- Job: a smooth cover over the rear ends of two pressure housings and their cables, on a vehicle towed at 12 knots.
- Datum: centreline, skid soles, tow pivot (aft positive).
- Housings: 170 mm across, axes 165 mm off the centreline and 230 mm up, ending at 870 mm.
- In front, a flat deck ends at 836 mm with its top 330 mm up; the cover continues it.
- Behind, fins begin at 1,444 mm.
- Above, a 10 mm stay on each side runs from an eye 174 mm off the centreline, at 820 mm and 364 mm up, to one 433 mm off it, at 1,465 mm and 617 mm up. Both stays can be unpinned.
- It is held by a tray whose upright sides run in by 3 degrees towards the tail. Their outer faces are 251.6 mm off the centreline at 925 mm and 234.5 mm at 1,250 mm. Each has an M6 thread at both places, 223 mm up.
- Suction on its top: about 5 kPa.
- Two people lift it off by hand for access to the plugs.
- One a year, in seawater.

Single curvature lets this be one sheet, cut flat and rolled, with no forming tool. I use 4 mm 5052-H32, which bends well and stands seawater under paint.

The top is flat at 330 mm, level with the deck, and starts about 2 mm behind it. Both shoulders are rolled to an outer radius of 90 mm. That follows the housings closely and still clears their caps by about 4 mm at the sides. The sides run in by 3 degrees like the tray, so they lie flat on it, and end 138 mm up. The sheet is 575 mm long and stops ahead of the fins; the rear lower corners are raked.

Only the sides hold the top down, and they stand 520 mm apart at the front. As a simple strip of that span, 5 kPa bends it with 0.75 × 0.005 × 520² / 4² = 63 MPa. The sheet yields at about 160 MPa.

Four 7 mm holes give the M6 screws some play. The two stays pass only some 30 mm above its front shoulders, so both must come off before the cover can be lifted. It weighs about 5 kg, then an easy lift for two. Its cut edges are broken by 0.3 mm, as hands hold them.

The model, in CadQuery:

```python
"""Tail fairing. +x is port; y counts aft from the cover's front, 838 mm behind the tow pivot; z counts up from the skids' soles."""

import math
import cadquery as cq

PORT, STARBOARD = SIDES = (1, -1)


def sin(a):
    return math.sin(math.radians(a))


def cos(a):
    return math.cos(math.radians(a))


def tan(a):
    return math.tan(math.radians(a))


EDGE_BREAK = 0.3  # on the cut edges of sheet and plate that the crew's hands meet
MAST_TOP = 326
COVER_T = 4
SKIRT_Z = 138
COVER_TOP = MAST_TOP + COVER_T
TAIL_COVER_FRONT, TAIL_COVER_LENGTH, TAIL_COVER_HALF, TAIL_COVER_R, TAIL_COVER_TAPER = 838, 575, 260, 90, -3
TAIL_COVER_RAKE, TAIL_SCREW_Y, TAIL_SCREW_Z = 115, (925, 1250), 223
TAIL_SCREW_D = 7

TAIL_COVER_SIDE = TAIL_COVER_HALF - TAIL_COVER_R + TAIL_COVER_R / cos(TAIL_COVER_TAPER)

half = TAIL_COVER_HALF - TAIL_COVER_R
aft_half = half + TAIL_COVER_LENGTH * tan(TAIL_COVER_TAPER)
shoulder, aft = COVER_TOP - TAIL_COVER_R, TAIL_COVER_LENGTH / cos(TAIL_COVER_TAPER)
inner_r = TAIL_COVER_R - COVER_T
edge = (sin(TAIL_COVER_TAPER), cos(TAIL_COVER_TAPER), 0)
outward = (cos(TAIL_COVER_TAPER), -sin(TAIL_COVER_TAPER), 0)

# A flat panel that widens aft by the taper, with the same bends along both sides.
panel = (
    cq.Workplane("XY", origin=(0, 0, MAST_TOP))
    .polyline([(half, 0), (aft_half, TAIL_COVER_LENGTH), (-aft_half, TAIL_COVER_LENGTH), (-half, 0)])
    .close()
    .extrude(COVER_T)
)
side = (
    cq.Workplane(cq.Plane(origin=(half, 0, shoulder), xDir=outward, normal=(-edge[0], -edge[1], 0)))
    .moveTo(0, TAIL_COVER_R)
    .threePointArc((TAIL_COVER_R * cos(45), TAIL_COVER_R * sin(45)), (TAIL_COVER_R, 0))
    .lineTo(TAIL_COVER_R, SKIRT_Z - shoulder)
    .lineTo(inner_r, SKIRT_Z - shoulder)
    .lineTo(inner_r, 0)
    .threePointArc((inner_r * cos(45), inner_r * sin(45)), (0, inner_r))
    .close()
    .extrude(-aft)
)
rake = (
    cq.Workplane(cq.Plane(origin=(half, 0, 0), xDir=edge, normal=outward))
    .polyline([(aft - TAIL_COVER_RAKE, SKIRT_Z - 1), (aft + 1, SKIRT_Z - 1), (aft + 1, shoulder - 4)])
    .close()
    .extrude(2 * TAIL_COVER_R)
)
side = side.cut(rake)
cover = panel.union(side).union(side.mirror("YZ"))

# the straight front edge runs on into the shoulders
front = (
    cq.Workplane("XY")
    .box(4 * TAIL_COVER_HALF, 10, 2 * COVER_TOP)
    .translate((0, EDGE_BREAK - 5, 0))
)
cover = cover.cut(front)

# all the sheet's cut edges, but neither those across its thickness nor the bend lines
cover = (
    cover.edges()
    .filter(lambda e: COVER_T + 0.5 < e.Length() < TAIL_COVER_LENGTH - 5)
    .chamfer(EDGE_BREAK)
)

# screw holes, square to the sides
for s in SIDES:
    for screw_y in TAIL_SCREW_Y:
        y = screw_y - TAIL_COVER_FRONT
        x = s * (TAIL_COVER_SIDE + y * tan(TAIL_COVER_TAPER))
        hole = (
            cq.Workplane(cq.Plane(origin=(x, y, TAIL_SCREW_Z), xDir=(0, 0, 1), normal=(s * outward[0], outward[1], 0)))
            .circle(TAIL_SCREW_D / 2)
            .extrude(COVER_T + 1, both=True)
        )
        cover = cover.cut(hole)

result = cover
```
